- Joins a release button on a keyboard drawer to the latch behind it. One for each side, 4,000 a year.
- Datum: button's centre at rest; y backwards, x towards the drawer's outer side.
- Button: two 3 mm plastic pegs at y = ±7, headed over under the link. Its opening lets it move 6.3 forwards.
- Fixed post: 4.2 mm at x 0, y 128.
- Latch: carries a 3 mm dowel at x 2, y 150. Moving the dowel 2.5 inwards frees the drawer. The latch must also be able to swing in by itself, without moving the button.
- Return spring: 3.2 mm across, 20 long, behind a fixed tab 3.2 wide and 1 thick at y = 31.
- Room: 2.4 high; x from -17 to 12.
- The user pulls with at most 15 N.

Everything the link has to do lies in one plane, so it is a flat strip with windows: galvanised steel, 2 thick, 16 wide and 173 long, laser-cut and tumbled so that it slides freely.

A slot 10 long round the post guides the rear end and stops the link at both ends of a 5.8 stroke, before the button meets its opening. The window for the spring is 22 long. Pulling the button squeezes the spring between the fixed tab and the window's rear end.

The latch's window has one working edge, slanted at 26 degrees. Over the stroke it moves the dowel inwards by 5.3 x tan 26° + 0.2 = 2.8, against the 2.5 asked for. The window leaves 3.5 free on the dowel's inner side, so the latch can swing in alone when the drawer is pulled out.

The peg holes are 3.2 and on the centreline. The strip has no folds, so turned over it serves the other side.

The part in CadQuery (millimetres):

```python
"""Lock link. Pulled forward, the slanted edge of its window swings the latch in."""

import math
import cadquery as cq

T = 1
STANDOFF_D = 4.2
RELEASE_AT, RELEASE = (188, 204), (14, 26)
LINK_T = 2
LINK_W = 16
LINK_TRAVEL = 5.8
PIVOT_AT = (RELEASE_AT[0], 332)
DOWEL_AT = (190, 354)
DOWEL_D = 3
LINK_CAM = 26
LANCE_Y = 235
LANCE_W = 3.2
LINK_SPRING = (3.2, 0.4, 20)
BUTTON_PEGS = [(0, -7), (0, 7)]
PEG_HOLE = 3.2


seat, post, (x, y), r = LANCE_Y - RELEASE_AT[1], PIVOT_AT[1] - RELEASE_AT[1], [a - b for a, b in zip(DOWEL_AT, RELEASE_AT)], DOWEL_D / 2
end = y + LINK_TRAVEL + r + 0.5

link = (
    cq.Workplane("XY", origin=(0, -RELEASE[1] / 2, 0))
    .box(LINK_W, end + 2.2 + RELEASE[1] / 2, LINK_T, centered=(True, False, False))
    .edges("|Z")
    .fillet(2)
    .faces(">Z")
    .workplane(origin=(0, 0, 0))
    .pushPoints([(0, seat + (LINK_SPRING[2] - 1) / 2)])
    .rect(LANCE_W + 0.5, T + 1 + LINK_SPRING[2])
    .pushPoints(BUTTON_PEGS)
    .circle(PEG_HOLE / 2)
    .pushPoints([(0, post + LINK_TRAVEL / 2)])  # the latch's post guides and stops it
    .slot2D(LINK_TRAVEL + STANDOFF_D, STANDOFF_D + 0.4, 90)
    .cutThruAll()
)

window = (
    cq.Workplane("XY")
    .polyline([
        (x + r, y - 2),
        (x + r, y + 0.5),
        (x + r - (end - y - 0.5) * math.tan(math.radians(LINK_CAM)), end),
        (x - 5, end),
        (x - 5, y - 2),
    ])
    .close()
    .extrude(LINK_T)
)

result = link.cut(window)
```
